- The upper column of an aircraft stand, which must come apart for transport.
- Datum: the shoulder of the turned steel head that is welded on top; sizes run down from it.
- Head: a spigot 41.8 mm across and 22 mm long goes down into the mast. The shoulder's collar is 45 mm across.
- Lower column: a tube with a 46 mm bore. Its top edge is 251 mm below the shoulder and its foot 853 mm below.
- One M6 bolt passes through both columns, fore and aft, 278 mm below the shoulder.
- Loads: 220 N downward; 86 N m if somebody leans on a wing tip.
- Wing tips are 1.57 m from the axis, so sway shows.
- Indoors, visible. 30 a year.

The two neighbours leave one obvious tube: 45 mm outside, flush with the head's collar and sliding in the 46 mm bore, and 42 mm inside for the spigot. That is a wall of 1.5 mm in stainless 304, sawn to length and polished after welding.

Strength is ample. Leaning on a wing tip bends it to 86,000 / 2,157 = 40 MPa. The bolt carries the 220 N on two walls, at 220 / (2 × 6 × 1.5) = 12 MPa.

Sway decides the length. The fit has 1 mm of play, so the mast reaches 229 mm into the lower column and can lean by 1/229, or 7 mm at a wing tip. With half that depth the tip would move twice as far. The whole mast is 480 mm long, with one 6.6 mm cross hole 202 mm from its lower end.

The part in CadQuery (millimetres):

```python
"""Stand mast. Its z runs up from the lower end, so the head's shoulder is at z = 480.

The names in _Z are heights from a level 124.3 mm above that shoulder."""

from math import cos, radians
import cadquery as cq

FORK_D = 16
KEEL_D = 14
KEEL_Z = -86.3
KEEL_TILT = 2
FORK_Z = KEEL_Z - (KEEL_D + FORK_D) / 2 / cos(radians(KEEL_TILT))
HEAD_OUT = [(40, 0), (41.8, 1), (41.8, 22), (45, 22), (45, 25), (22, 25), (22, 36), (20, 37)]
HEAD_Z = FORK_Z - FORK_D / 2 - HEAD_OUT[-1][1]
MAST_D = 45
MAST_WALL = 1.5
MAST_LENGTH = 480
POLE_BOLT_Z = -402

MAST_Z = HEAD_Z + HEAD_OUT[2][1] - MAST_LENGTH

mast = (
    cq.Workplane("XY")
    .circle(MAST_D / 2)
    .circle(MAST_D / 2 - MAST_WALL)
    .extrude(MAST_LENGTH)
)
pole_bolt = (
    cq.Workplane("YZ", origin=(0, 0, POLE_BOLT_Z - MAST_Z))
    .circle(6.6 / 2)
    .extrude(40, both=True)
)

result = mast.cut(pole_bolt)
```
